Needed: 120,000 a year, twelve for each small 200 V servo motor. The part insulates the copper winding from the steel walls of one stator slot.
- The steel stack is 38 mm long.
- Measured from the motor's axis, the slot runs from 18.5 to 28.6 mm. It widens from 5.15 to 10.56 mm, with 0.75 mm outer corners.
- Its opening toward the rotor is 2.2 mm wide, central, between two tooth tips.
- A needle lays 0.45 mm enamelled wire through that opening.
- Afterwards a 4.4 mm wide wedge is pushed in behind the opening and must find insulation to lie on.
- At each end the wire turns over a support 3.5 mm above the steel; stay below it.
- Surface path from wire to steel over the ends: at least 2 mm.
- The motor's housing reaches about 80 °C. Varnish is applied after winding.
- Take as little room from the copper as possible.

Copper needs the slot's area, so the liner is thin film: 0.25 mm PET, which insulates 200 V and stands about 130 °C. A moulded liner would need a thicker wall over this length. At 120,000 a year, a flat blank cut on a steel-rule die and creased hot over a form is quick to make.

The film follows the slot's floor and both flanks. It is 43 mm long and stands 2.5 mm out of the steel at each end. That gives the surface path and stays 1 mm below the wire's support.

The two long edges are turned in under the tooth tips and end level with the 2.2 mm opening. The needle keeps its full entry, the tips are covered from inside, and the wedge has a lip of film on each side to lie on. Varnish later fixes the liner.

CAD program (FreeCAD, mm):

```python
"""Slot liner. Its lips are turned in under the tooth tips, as far as the slot's opening."""

from math import cos, radians, sin, tan
import FreeCAD as App
import Part
from FreeCAD import Vector

SLOTS = 12
SHEET_T = 0.5
SHEETS = 76
STACK_L = SHEETS * SHEET_T
TOOTH_W, SLOT_OPENING, SLOT_IN, SLOT_OUT, SLOT_R = 4.6, 2.2, 18.5, 28.6, 0.75
SLOT_ANGLE = 180 / SLOTS
LINER_T, LINER_OUT, LINER_LIP_R = 0.25, 2.5, 0.5
LINER_L = STACK_L + 2 * LINER_OUT


def lean(height, angle):
    return height * tan(radians(angle))


def outline(*corners):
    """A closed outline; a third number rounds that corner."""
    points = [Vector(c[0], c[1], 0) for c in corners]
    arcs = []
    for i, c in enumerate(corners):
        p = points[i]
        if len(c) < 3:
            arcs.append((p, p, p))
            continue
        r = c[2]
        back = (points[i - 1] - p).normalize()
        ahead = (points[(i + 1) % len(points)] - p).normalize()
        half_angle = back.getAngle(ahead) / 2
        setback = r / tan(half_angle)
        middle = p + (back + ahead).normalize() * (r / sin(half_angle) - r)
        arcs.append((p + back * setback, middle, p + ahead * setback))

    edges = []
    for i, (start, middle, end) in enumerate(arcs):
        if len(corners[i]) == 3:
            edges.append(Part.Arc(start, middle, end).toShape())
        edges.append(Part.LineSegment(end, arcs[(i + 1) % len(arcs)][0]).toShape())
    return Part.Face(Part.Wire(edges))


def slot_half(s):
    """Half the width of a slot, s from the axis."""
    return lean(s, SLOT_ANGLE) - TOOTH_W / 2 / cos(radians(SLOT_ANGLE))


sides = []
for inset in (0, LINER_T):
    near, far, flank = SLOT_IN + inset, SLOT_OUT - inset, inset / cos(radians(SLOT_ANGLE))
    half = [(near, SLOT_OPENING / 2), (near, slot_half(near) - flank, LINER_LIP_R - inset), (far, slot_half(far) - flank, SLOT_R - inset)]
    sides.append(half + [(x, -y, *r) for x, y, *r in reversed(half)])
liner = outline(*sides[0], *reversed(sides[1])).extrude(Vector(0, 0, LINER_L))

result = liner
Part.show(result)
```
